The lamp's head hangs between two legs; this is the leg, 2,000 a year. Measure along it from its lowest screw, and outwards from the base's flat side.

- Base: two M5 screws, at 0 and 55 mm, with the leg lying against the side at the upper one. At the lowest screw a 13 mm spacer stands between the side and the leg.
- Strut: an M5 screw at 229 mm. The strut's outer face is 16 mm out, with a 13 mm spacer on it.
- Head: an M6 pivot at 339 mm and an M6 clamp bolt at 295 mm. The head's flat ear turns here, sweeping 55 mm around the pivot. With its washer it reaches 42 mm out, and the leg must bear on that washer.

The clamp squeezes with 800 N. A push on the head brings 10.7 Nm about the pivot and 25 N across the leg. Indoor use, visible from behind.

The leg starts against the base and must finish 42 mm out, so it is one tube with a joggle. It steps out 29 mm between 120 and 215 mm from its lower end, which puts its inner face on the strut's spacer.

The tube is 16 × 1.5 mm galvanised soft steel. The moment is greatest at the strut joint: 10.7 Nm plus 25 N × 0.11 m is about 13.4 Nm, and on a section modulus of 227 mm³ that gives 59 MPa, modest for this steel.

The ends are pressed to 3 mm flats, flush with the outer side. The top flat has its inner face at 42 mm and runs 61 mm below the pivot, past the ear's 55 mm sweep. Pivot and clamp holes are 6.2 mm, for little play. The lower flat is 36 mm long, and its inner face, 13 mm out, bears on the base's spacer. The joggle is bent first, then the ends are pressed and the holes drilled in a jig.

The part in FreeCAD (millimetres):

```python
"""Rear leg.

z runs up from the leg's lower end, 24 mm below the lowest screw; x runs outwards from the lower tube's axis, 8 mm off the base's side.
The box is the lamp's base, the bowl is the head's reflector, and the knob tightens the clamp bolt.
"""

from math import acos, asin, atan2, cos, degrees, dist, pi, radians, sin, tan
import FreeCAD as App
import Part
from FreeCAD import Vector

T = 1.5  # the box's and the spun pieces' aluminium sheet
CLEAR = {4: 4.5, 5: 5.5, 6: 6.6}  # clearance drills
BOX_W = 330
BOX_D = 280
TILT = 39  # above the level
NECK, WAIST, MOUTH = (107, 17), (205, 190), (240, 293)
RIPPLE_H = 0.3
SCREW_DROP, SCREWS_AT = 109, (95, 354)
HEAD = (
    App.Placement(Vector(0, *SCREWS_AT), App.Rotation(Vector(1, 0, 0), 90 - TILT))
    * App.Placement(Vector(0, SCREW_DROP, -WAIST[1]), App.Rotation())
)
BOWL = Part.Circle(*[Vector(r, 0, z) for r, z in (NECK, WAIST, MOUTH)])
SCREW_CLOCK = -asin(SCREW_DROP / WAIST[0])


def clocked(r, z):
    return Vector(r * cos(SCREW_CLOCK), r * sin(SCREW_CLOCK), z)


WALL_POINT = clocked(*WAIST)
WALL_NORMAL = (WALL_POINT - clocked(BOWL.Center.x, BOWL.Center.z)).normalize()
WALL_T = T + 1.5 * RIPPLE_H  # over the ripples
WEB_AT = WALL_POINT + WALL_NORMAL * WALL_T
WALL = App.Placement(
    WEB_AT,
    App.Rotation(Vector(0, -WALL_NORMAL.z, WALL_NORMAL.y), Vector(), WALL_NORMAL, "ZXY"),
)  # z outward
TUBE_D, TUBE_WALL, TUBE_BEND_R = 16, 1.5, 64
FLAT_T = 2 * TUBE_WALL  # the ends are pressed right shut and cut square
FLAT_W, FLAT_RUN = pi * (TUBE_D - TUBE_WALL) / 2 + TUBE_WALL, 1.2 * TUBE_D
FLAT_L, SPACER_L = 36, TUBE_D - FLAT_T
LEG_TOP_FLAT = 75  # carries the pivot and the knob
JOGGLE, JOGGLE_AT, JOGGLE_RUN = TUBE_D + SPACER_L, 120, 95  # sets the leg out past the bowl
LEG_OUT = TUBE_D + JOGGLE  # from the box's side to the leg's outer face
ARM_T = 4
ARM_BEND_R = 6
PIVOT_ON_EAR = (20, 15)
BOLT_HOLE = 6.2
WASHER_T = 1.6
STOP_R = 44
EAR_OUT = LEG_OUT - FLAT_T - WASHER_T  # from the box's side to the ear's outer face
EAR_BEND = 180 - degrees(acos(WALL_NORMAL.x))
BEND_OUT_R = ARM_BEND_R + ARM_T
EAR_FOLD = (BOX_W / 2 + EAR_OUT - WEB_AT.x - BEND_OUT_R * (1 + WALL_NORMAL.x)) / sin(radians(EAR_BEND))  # from the bowl screw
EAR = (
    App.Placement(Vector(0, EAR_FOLD, BEND_OUT_R), App.Rotation(Vector(1, 0, 0), EAR_BEND))
    * App.Placement(Vector(0, 0, -BEND_OUT_R), App.Rotation())
)
ARM = HEAD * WALL
LOW_HOLE, HOLE_PITCH, TOP_HOLE = 24, 55, 14
FRONT_SCREW, STRUT_ANGLE = (28, 37), 58
REAR_SCREW = (BOX_D - FRONT_SCREW[0], FRONT_SCREW[1])
PIVOT = tuple((ARM * EAR).multVec(Vector(*PIVOT_ON_EAR, 0)))[1:]
LEG_ANGLE = degrees(atan2(PIVOT[1] - REAR_SCREW[1], PIVOT[0] - REAR_SCREW[0]))
LEG_L = LOW_HOLE + dist(REAR_SCREW, PIVOT) + TOP_HOLE
CROSSING = (REAR_SCREW[0] - FRONT_SCREW[0]) / sin(radians(LEG_ANGLE - STRUT_ANGLE))
LEG_JOINT = LOW_HOLE + CROSSING * sin(radians(STRUT_ANGLE))

LOW_HOLES = [(LOW_HOLE, CLEAR[5]), (LOW_HOLE + HOLE_PITCH, CLEAR[5])]  # (height along the tube, diameter)
LEG_HOLES = [*LOW_HOLES, (LEG_JOINT, CLEAR[5]), (LEG_L - TOP_HOLE - STOP_R, BOLT_HOLE), (LEG_L - TOP_HOLE, BOLT_HOLE)]

round_from, flush = FLAT_L + FLAT_RUN, (TUBE_D - FLAT_T) / 2


def flat_section(z, inset=0):
    """The pressed end's round-edged section, flush with the tube's outer side."""
    r, y = FLAT_T / 2 - inset, (FLAT_W - FLAT_T) / 2
    a, b = Vector(flush + r, y, z), Vector(flush - r, y, z)
    c, d = Vector(flush - r, -y, z), Vector(flush + r, -y, z)
    return Part.Wire([
        Part.Arc(a, Vector(flush, y + r, z), b).toShape(),
        Part.LineSegment(b, c).toShape(),
        Part.Arc(c, Vector(flush, -y - r, z), d).toShape(),
        Part.LineSegment(d, a).toShape(),
    ])


# the round part of the tube, with its two bends
slant = atan2(JOGGLE, JOGGLE_RUN)
tangent = TUBE_BEND_R * tan(slant / 2)
dx, dz = tangent * sin(slant), tangent * cos(slant)
mid_x, mid_z = TUBE_BEND_R * (1 - cos(slant / 2)), TUBE_BEND_R * sin(slant / 2)
low_start = Vector(0, 0, JOGGLE_AT - tangent)
low_end = Vector(dx, 0, JOGGLE_AT + dz)
high_start = Vector(JOGGLE - dx, 0, JOGGLE_AT + JOGGLE_RUN - dz)
high_end = Vector(JOGGLE, 0, JOGGLE_AT + JOGGLE_RUN + tangent)
middle = Part.Wire([
    Part.LineSegment(Vector(0, 0, round_from), low_start).toShape(),
    Part.Arc(low_start, low_start + Vector(mid_x, 0, mid_z), low_end).toShape(),
    Part.LineSegment(low_end, high_start).toShape(),
    Part.Arc(high_start, high_end - Vector(mid_x, 0, mid_z), high_end).toShape(),
    Part.LineSegment(high_end, Vector(JOGGLE, 0, LEG_L - LEG_TOP_FLAT - FLAT_RUN)).toShape(),
])
outside, inside = [
    middle.makePipeShell([Part.Wire(Part.makeCircle(r, Vector(0, 0, round_from)))], True, False, 1)
    for r in (TUBE_D / 2, TUBE_D / 2 - TUBE_WALL)
]
tube = outside.cut(inside)

# the pressed ends
for end, flat in (
    (App.Placement(), FLAT_L),
    (App.Placement(Vector(JOGGLE, 0, LEG_L), App.Rotation(Vector(1, 0, 0), 180)), LEG_TOP_FLAT),
):
    pressed = Part.Face(flat_section(0)).extrude(Vector(0, 0, flat))
    outside, inside = [
        Part.makeLoft(
            [
                flat_section(flat, inset),
                Part.Wire(Part.makeCircle(TUBE_D / 2 - inset, Vector(0, 0, flat + FLAT_RUN))),
            ],
            True,
        )
        for inset in (0, TUBE_WALL - 0.05)
    ]
    pressed = pressed.fuse(outside).cut(inside)
    pressed.Placement = end
    tube = tube.fuse(pressed)

for z, d in LEG_HOLES:
    tube = tube.cut(Part.makeCylinder(d / 2, 2 * LEG_OUT, Vector(-LEG_OUT, 0, z), Vector(1, 0, 0)))

result = tube
Part.show(result)
```
